- Seals a power connector against the flat, machined aluminium pad on the side of a motor, to IP67.
- Datum: the centre of the connector's seat, x across the motor, y rearward.
- The connector has a closed groove 0.8 deep and 1.6 wide, 18 x 15.8 outside with corners of 2.7, centred on (0, 0.25).
- Inside the groove lie the lead window and the earth terminal, which fill x = ±6.7 and y = -5.4 to 6.
- Four M2 screws at (±11.6, ±6.6) pull the plastic connector down until it rests on the pad. They should give no more than about 20 N each to the seal.
- Coolant splashes, with the housing near 100 °C.
- Quantity: 20,000 a year.

Small screws in a plastic connector call for a soft seal. Nitrile of 50 Shore resists coolant and takes about 1 N a millimetre when squeezed by a fifth. Round a loop of some 60 mm that is 60 N, or 15 N a screw. Around 100 °C is near nitrile's limit, so ageing has to be tested.

The ring is 1 thick in a groove 0.8 deep, which sets the squeeze once the connector rests on the pad. Its web is 1.2 wide, with 0.2 of play on either side. The rubber then fills about 88% of the groove and has somewhere to go.

It measures 17.6 x 15.4 outside, with corners of 2.5. A web so narrow would twist and tear if cut from sheet, so the ring is moulded, with its edges rounded to 0.3.

The part in OpenSCAD (millimetres):

```openscad
// Power gasket; origin at the ring's own centre, on the pad, which is (0, 0.25) from the centre of the connector's seat.

$fn = 96;

GASKET_T = 1;
GASKET_WEB = 1.2;
GASKET_EDGE = 0.3;
POWER_GASKET = [17.6, 15.4];
GASKET_R = 2.5;

eps = 0.01;

// The bead's section, set out from the centre of a corner.
module bead_section() {
    translate([GASKET_R - GASKET_WEB, 0])
        offset(r = GASKET_EDGE)
            offset(delta = -GASKET_EDGE)
                square([GASKET_WEB, GASKET_T]);
}

// The side at +x and the corner that follows it.
module bead_quarter(size) {
    x = size[0] / 2 - GASKET_R;
    y = size[1] / 2 - GASKET_R;

    translate([x, y + eps, 0])
        rotate([90, 0, 0])
            linear_extrude(height = 2 * (y + eps))
                bead_section();

    translate([x, y, 0])
        rotate_extrude(angle = 90)
            bead_section();
}

module gasket(size) {
    for (i = [0 : 3])
        rotate([0, 0, 90 * i])
            bead_quarter(i % 2 == 0 ? size : [size[1], size[0]]);
}

gasket(POWER_GASKET);
```
